- Takes the waist motor's turning to the hollow input sleeve of a reducer, in a closed, greased room that leaves 110 mm round the axis.
- Driven by a pinion: module 2, 28 teeth, 20° pressure angle, 22 mm wide, axis 114 mm away. Its teeth start 1 mm below the sleeve's flange face, the datum.
- Sleeve: 80 mm journal; flange 114 mm across with six M6 threads on a 98 mm circle.
- A ball bearing, 80 × 100 × 10, sits on the same journal, 28 mm above the datum. It needs a shoulder that touches only its inner ring, which is about 86 mm across at the face.
- Peak torque 67 N m, up to 650 rpm, reversing all day.
- 300 a year.

A centre distance of 114 mm at module 2 means 114 teeth in all, so this gear has 86 and a ratio of 3.07. At 67 N m the teeth carry 67 / 0.086 = 780 N, which is light; wear from constant reversing matters more. Hence 16MnCr5, hobbed and case-hardened, with the 80 mm bore ground afterwards so that it runs true on the journal.

The face is 20 mm wide. The pinion stands 1 mm over at each side, so small errors in height don't narrow the contact.

A hub of 86 mm rises 8 mm above the teeth's face and is the bearing's shoulder. It lies well inside the root circle, so the hob runs out freely. Six 6.6 mm holes take the screws; their heads stand beside the hub and end 2 mm below the bearing.

CAD program (CadQuery, mm):

```python
"""Centre gear."""

import math
import cadquery as cq

LEAD = 0.8
CLEAR = {3: 3.4, 4: 4.5, 5: 5.5, 6: 6.6, 8: 9, 10: 11, 12: 13.5, 16: 18}


def polar(r, angle):
    return (r * math.cos(math.radians(angle)), r * math.sin(math.radians(angle)))


MODULE = 2
WHEEL_TEETH = 86
BACKLASH = 0.1
SLEEVE_BEARING = (80, 100, 10)
SLEEVE_BEARING_Y = 252
PRESSURE_ANGLE = 20
WHEEL_Y, WHEEL_FACE, WHEEL_PCD = 224, 20, 98
WHEEL_HUB = (86, SLEEVE_BEARING_Y - WHEEL_Y)  # the shoulder of the sleeve bearing's inner ring


def tip_diameter(teeth):
    return MODULE * (teeth + 2)


def gear_outline(teeth):
    """Involute teeth, one of them on the X axis."""
    pitch_r, alpha = MODULE * teeth / 2, math.radians(PRESSURE_ANGLE)
    base_r, root_r, tip_r = pitch_r * math.cos(alpha), pitch_r - 1.25 * MODULE, tip_diameter(teeth) / 2

    def half_width(r):
        a = math.acos(min(base_r / r, 1))
        return math.degrees((math.pi * MODULE / 2 - BACKLASH) / (2 * pitch_r) + math.tan(alpha) - alpha - math.tan(a) + a)

    low, foot = root_r + 0.35 * MODULE, math.degrees(0.3 * MODULE / root_r)
    flank = [
        (root_r, half_width(low) + foot),
        (root_r + 0.1 * MODULE, half_width(low) + 0.3 * foot),
        *((r, half_width(r)) for r in (low + (tip_r - low) * k / 4 for k in range(5))),
    ]
    outline = cq.Workplane("XY").moveTo(*polar(root_r, -flank[0][1]))
    for k in range(teeth):
        middle = 360 * k / teeth
        rise, fall = ([polar(r, middle + way * a) for r, a in flank] for way in (-1, 1))
        outline = (
            outline.spline(rise[1:], includeCurrent=True)
            .threePointArc(polar(tip_r, middle), fall[-1])
            .spline(fall[-2::-1], includeCurrent=True)
            .threePointArc(
                polar(root_r, 360 * (k + 0.5) / teeth),
                polar(root_r, 360 * (k + 1) / teeth - flank[0][1]),
            )
        )
    return outline.close()


bore = SLEEVE_BEARING[0]
hub = cq.Workplane("XY").workplane(offset=WHEEL_FACE).circle(WHEEL_HUB[0] / 2).extrude(WHEEL_HUB[1] - WHEEL_FACE)

result = (
    gear_outline(WHEEL_TEETH)
    .extrude(WHEEL_FACE)
    .union(hub)
    .faces("<Z")
    .workplane(origin=(0, 0, 0))
    .cskHole(bore, bore + 2 * LEAD, 90)
    .faces("<Z")
    .workplane(origin=(0, 0, 0))
    .polarArray(WHEEL_PCD / 2, 0, 360, 6)
    .hole(CLEAR[6])
)
```
